- Ties the ends of two neighbouring pins at the edge of a spiked feed chain, and keeps links and rollers on them.
- Datum: midpoint between the two pins, on their centre line.
- Pins: 12.06 mm, 38.1 mm apart. Their ends stand 5.7 mm past the outer row of links.
- A fixed frame plate runs 7.7 mm outside that row.
- Plates sit on every second pitch, and the chain bends round a ten-tooth wheel.
- On the stem's side the links' spikes reach 33 mm from the pin line; stay below them.
- Load: about 2 kN of pull, one row's share.
- No grease; grit, bark and water.
- 2,640 a year.

Over two thousand simple flat pieces a year can still come off a laser without a tool. I cut them from 5 mm S355, ream the two holes to 12.00 mm, tumble off the burrs and phosphate them.

The pins are 0.06 mm larger than the holes, so the plate is pressed on. At 5 mm thick, and 0.2 mm clear of the links, it leaves 0.5 mm of pin to peen over, and the whole stays 2 mm clear of the frame plate.

Each end is rounded to 11 mm about its pin, which leaves 5 mm of steel on both sides of the hole: 2,000 / (2 × 5 × 5) = 40 MPa. The round ends also leave 16 mm to the next plate on a straight run, room enough to bend. Toward the stem two small horns rise to 26 mm with a hollow between them, below the spike tips.

CAD program (CadQuery, mm):

```python
"""Track side plate. Pressed on the ends of two pins, which are then peened over; the peening isn't drawn"""

import math
import cadquery as cq

PITCH = 38.1
CHAIN_PIN = 12
LINK_END = 11
SIDE_PLATE = 5


def polar(length, angle, start=(0, 0)):
    return start[0] + length * math.cos(math.radians(angle)), start[1] + length * math.sin(math.radians(angle))


def bearing_to(a, b):
    return math.degrees(math.atan2(b[1] - a[1], b[0] - a[0]))


def lobed(circles):
    """The outline of a band laid anticlockwise round circles (x, y, radius); a negative radius is a hollow."""
    runs = []
    for (x0, y0, r0), (x1, y1, r1) in zip(circles, circles[1:] + circles[:1]):
        out = bearing_to((x0, y0), (x1, y1)) - math.degrees(math.acos((r0 - r1) / math.hypot(x1 - x0, y1 - y0)))
        runs.append(out)
    x, y, r = circles[0]
    outline = cq.Workplane("XY").moveTo(*polar(r, runs[-1], (x, y)))
    for k, (x, y, r) in enumerate(circles):
        if k:
            outline = outline.lineTo(*polar(r, runs[k - 1], (x, y)))
        turn = (runs[k] - runs[k - 1]) % 360 - 360 * (r < 0)
        outline = outline.threePointArc(polar(r, runs[k - 1] + turn / 2, (x, y)), polar(r, runs[k], (x, y)))
    return outline.close()


ends = PITCH / 2
result = (
    lobed([(-ends, 0, LINK_END), (ends, 0, LINK_END), (15, 24, 2), (0, 22, -7), (-15, 24, 2)])
    .pushPoints([(-ends, 0), (ends, 0)])
    .circle(CHAIN_PIN / 2)
    .extrude(SIDE_PLATE)
)
```
